- Hook that holds a drone's folding arm open in flight.
- Datum: its pivot, a 6 mm dowel in the fork; x along the arm, y toward the fork.
- The fork's side wall lies at y = 10. Its slot gives 30.4 mm of height.
- The arm's nib fills x = 24 to 42 and ends at y = -5. Its outer face has a seat, 4.5 mm across, at y = 0 for the point of an M6 set screw that draws the joint tight.
- A spring of 8 mm diameter pushes the tail outward at x = -22. A 4 x 2 mm magnet at x = -25.5, 8.5 mm above mid-height, must face a sensor in the fork.
- Pull: up to 5 kN along y = 0.
- Opened by finger, and it must not lift in flight.
- 400 a year.

The M6 thread runs through the hook at y = 0, in line with the pivot, so the screw's force has no lever to lift the hook. The screw's point in the nib's seat locks it as well.

The bar must pass outside the nib, so it runs off the line of pull. At its thinnest, 6.3 x 30 mm, 5 kN gives 26 MPa of tension and 5,000 x 8.4 / 198 = 212 MPa of bending. 7075-T6 carries that about twice over. The relief for the nib's corner is cut into the hook, not into the bar.

The tail's heel meets the fork after 16° of lift. By then the hook's inner corner has moved out to y = -6.1, which clears the nib by 1.1 mm.

The outline is one flat profile, 30 mm thick, milled from plate. Pivot, thread, spring pocket and magnet seat are then drilled.

CAD program (OpenSCAD, mm):

```openscad
// Latch.

$fn = 96;

FORK_SIDE = 32;
SOCKET_FLANGE = 18;
LATCH_X = -24;
LATCH_Y = -42;
LATCH_H = 30;
LATCH_BAR = 7;
LATCH_HOOK = 6;
LATCH_LIFT = 16;
NIB_OVER = 5;  // the nib ends this far beyond the line through the latch's pivot
HOOK_SLACK = 1;
HOOK_RELIEF = 3.2;
HOOK_L = 14;
LATCH_PIN_D = 6;
LATCH_RUN = 0.05;
LATCH_TAIL = 30;
SPRING_ARM = 22;
SPRING_SEAT_D = 8.5;
SPRING_IN_LATCH = 2;
SENSOR_ARM = 25.5;
SENSOR_Z = 8.5;
SENSOR_D = 4;
MAGNET_T = 2;
FILLET = 3.1;
eps = 0.01;

HOOK_FACE = SOCKET_FLANGE - LATCH_X + HOOK_SLACK;
LATCH_HEEL = (-LATCH_Y - FORK_SIDE - LATCH_TAIL * sin(LATCH_LIFT)) / cos(LATCH_LIFT);

// Points of an arc about c, from angle a0 to a1.
function arc(c, r, a0, a1) =
    let (n = ceil(abs(a1 - a0) * $fn / 360))
    [for (i = [0:n]) let (a = a0 + (a1 - a0) * i / n) c + r * [cos(a), sin(a)]];

module latch_plan() {
    face = HOOK_FACE;
    wall = -LATCH_Y - FORK_SIDE;
    bar = -NIB_OVER - 0.3;
    heel = LATCH_HEEL;
    nose = HOOK_FACE + HOOK_L;

    // the finger that stands on the bar: angles of its two flanks
    front = atan2(wall - 0.3 - bar, -1);
    back = atan2(wall - 0.3 - heel, 5);

    // the round boss about the pivot, and the fillets that join it to the heel
    boss = LATCH_BAR - 0.2;
    fy = heel + FILLET;
    fx = sqrt(pow(boss + FILLET, 2) - fy * fy);
    touch = atan2(fy, fx);

    polygon(concat(
        [
            [-LATCH_TAIL, heel],
            [-LATCH_TAIL, -LATCH_BAR + 1],
            [0, -LATCH_BAR],
            [face - 12, -LATCH_BAR - 6],
            [nose - 3, -LATCH_BAR - 6],
            [nose, -LATCH_BAR - 3],
            [nose, LATCH_HOOK - 2.5],
            [nose - 5, LATCH_HOOK],
            [face, LATCH_HOOK]
        ],
        // relief for the nib's corner; it lies in the hook, and leaves the bar whole
        arc([face, bar + HOOK_RELIEF], HOOK_RELIEF, 90, -90),
        arc([-LATCH_X - 3 + FILLET / tan(front / 2), bar + FILLET], FILLET, 270, 90 + front),
        [
            [-LATCH_X - 4, wall - 0.3],
            [-LATCH_X - 8, wall - 0.3]
        ],
        arc([-LATCH_X - 13 - FILLET * tan(back / 2), fy], FILLET, back - 90, -90),
        arc([fx, fy], FILLET, 270, 180 + touch),
        arc([0, 0], boss, touch + 3, 177 - touch),
        arc([-fx, fy], FILLET, -touch, -90)
    ));
}

// A sprung hook. Its screw, in line with the pivot, draws the joint faces tight,
// and with its point in the nib's seat the hook can't lift.
module latch() {
    wall = -LATCH_Y - FORK_SIDE;

    difference() {
        translate([0, 0, -LATCH_H / 2])
            linear_extrude(LATCH_H)
                latch_plan();

        // pivot pin
        cylinder(d = LATCH_PIN_D + LATCH_RUN, h = 2 * LATCH_H, center = true);

        // spring seat
        translate([-SPRING_ARM, wall, 0])
            rotate([90, 0, 0])
                cylinder(d = SPRING_SEAT_D, h = wall + SPRING_IN_LATCH);

        // sensor magnet
        translate([-SENSOR_ARM, LATCH_HEEL + eps, SENSOR_Z])
            rotate([90, 0, 0])
                cylinder(d = SENSOR_D + 0.1, h = MAGNET_T + eps);

        // screw through the hook
        translate([HOOK_FACE - eps, 0, 0])
            rotate([0, 90, 0])
                cylinder(d = 6, h = HOOK_L + 2 * eps);
    }
}

latch();
```
